On a robot's column, a circuit board that reads the motors' position sensors needs a sealed housing. The board is 136 by 90 mm and stands on four 8 mm posts with M3 studs, 126 by 80 mm apart. The housing sits on four bosses with M6 threads, 156 by 70 mm apart. A flat lid of 3 mm stainless sheet, 200 by 110 mm, closes it over a gasket, with M5 screws 186 by 96 mm apart. One M32 panel socket (flange 39 mm, nut 38 mm across flats and 5 thick) and four M16 x 1.5 cable glands, 20 mm across flats, all enter from one long side. Spray can reach it, the air is at 10 to 55 °C, and purge air holds 0.1 bar inside. Yearly need: 300.

A one-piece shell has no seams to leak, and 300 a year suit a sand casting in A356. The lid sets the outline at 200 by 110 mm; I make it 60 mm high with 5 mm walls. Corner posts inside take the M5 threads, so no lid screw opens into the room.

The outside has 1.2 degrees of draft. The inside has none over the 55 mm that are cast, which keeps the wall square under the socket's nut; so a sand core must form it, from a core box that opens sideways. Glands need an upright, flat face, so the entry side is cast 2 mm thicker and milled square. Foot, rim and floor are milled too, the floor over 172 by 92 mm for the posts and the sealed foot screws. The posts' four M3 threads go right through the 5 mm floor, so their studs are set in sealant; without it purge air leaks out and spray can creep in.

All entries lie 37 mm above the foot, which keeps the socket's nut just above the board. The socket's hole is 32.4 mm; the glands screw straight into the wall at 26 mm pitch, leaving about 3 mm between their hexagons.

The model, in CadQuery:

```python
"""Resolver box."""

import math
import cadquery as cq

STOCK = 3  # left on cast faces that are machined
GASKET = 1
PITCH = {5: 0.8}
CLEARANCE = {6: 6.6}
DRILL_POINT = 0.3  # height of a 118 degree point, in diameters
FLAT_CORNER = 10

BOX_LENGTH, BOX_WIDTH, BOX_HEIGHT, BOX_WALL, BOX_CORNER, LID = 200, 110, 60, 5, 10, 3.04
BOX_POST, BOX_FEET, LID_SEAT = 14, (156, 70), BOX_HEIGHT + GASKET
BOX_ROOM_CORNER, BOX_DRAFT, BOX_FLOOR = 8, 1.2, (172, 92)  # the floor is milled flat over this much, for the seals and posts on it


def box_room():
    """The inside of a box, round its four corner posts."""
    x, y, px, py = BOX_LENGTH / 2 - BOX_WALL, BOX_WIDTH / 2 - BOX_WALL, BOX_LENGTH / 2 - BOX_POST, BOX_WIDTH / 2 - BOX_POST
    quarter = [(x, py - 6), (px - 6, y)]
    return quarter + [(-a, b) for a, b in quarter[::-1]] + [(-a, -b) for a, b in quarter] + [(a, -b) for a, b in quarter[::-1]]


def box_core():
    return (
        cq.Workplane("XY", origin=(0, 0, BOX_WALL + STOCK))
        .polyline(box_room())
        .close()
        .extrude(BOX_HEIGHT - BOX_WALL)
        .edges("|Z")
        .fillet(BOX_ROOM_CORNER)
        .faces("<Z")
        .edges()
        .fillet(2)
    )


def box_casting(entry_stock):
    """One whose side wall takes cable entries is cast thicker there."""
    g = (BOX_HEIGHT + STOCK) * math.tan(math.radians(BOX_DRAFT))
    return (
        cq.Workplane("XY", origin=(0, -entry_stock / 2, 0))
        .sketch()
        .rect(BOX_LENGTH + 2 * g, BOX_WIDTH + entry_stock + 2 * g)
        .vertices()
        .fillet(BOX_CORNER + g)
        .finalize()
        .extrude(BOX_HEIGHT, taper=BOX_DRAFT)
        .cut(box_core())
    )


def tapped(d, reach):
    """A blind tapped hole for a screw that goes reach into it; threads are plain, at the major diameter."""
    p = PITCH[d]
    depth, thread = reach + 4 * p, reach + 2 * p
    r = (d - p) / 2
    return (
        cq.Workplane("XZ")
        .polyline([(0, 0.5), (d / 2, 0.5), (d / 2, -thread), (r, -thread), (r, -depth), (0, -depth - 2 * r * DRILL_POINT)])
        .close()
        .revolve()
        .val()
    )


HOSE_SOCKET_D = 32
BOARD_SCREWS = (126, 80)
ENTRY_HEIGHT = 37
box_entries = [(x, 0) for x in (-50, -8, 18, 44, 70)]
ENTRY_STOCK = 2

entry_face = cq.Workplane("XY", origin=(0, -BOX_WIDTH / 2 - 5, BOX_HEIGHT / 2)).box(BOX_LENGTH + 20, 10, BOX_HEIGHT + 20)

floor = (
    cq.Workplane("XY", origin=(0, 0, BOX_WALL))
    .rect(*BOX_FLOOR)
    .extrude(STOCK + 1)
    .edges("|Z")
    .fillet(FLAT_CORNER)
)

lid_screw = tapped(5, 9)
lid_screws = (
    cq.Workplane("XY", origin=(0, 0, LID_SEAT - GASKET))
    .rarray(BOX_LENGTH - BOX_POST, BOX_WIDTH - BOX_POST, 2, 2)
    .eachpoint(lambda loc: lid_screw.moved(loc), True)
)

box = box_casting(ENTRY_STOCK).cut(entry_face).cut(floor).cut(lid_screws)

# feet and board posts, through the floor
box = (
    box.copyWorkplane(cq.Workplane("XY", origin=(0, 0, BOX_WALL)))
    .rarray(*BOX_FEET, 2, 2)
    .hole(CLEARANCE[6])
    .copyWorkplane(cq.Workplane("XY", origin=(0, 0, BOX_WALL)))
    .rarray(*BOARD_SCREWS, 2, 2)
    .hole(3)
)

# hose socket and cable entries, through the near wall
near_wall = cq.Workplane("XZ", origin=(0, -BOX_WIDTH / 2, ENTRY_HEIGHT))
box = (
    box.copyWorkplane(near_wall)
    .pushPoints(box_entries[:1])
    .hole(HOSE_SOCKET_D + 0.4, BOX_WALL + 1)
    .copyWorkplane(near_wall)
    .pushPoints(box_entries[1:])
    .hole(16, BOX_WALL + 1)
)

result = box
```
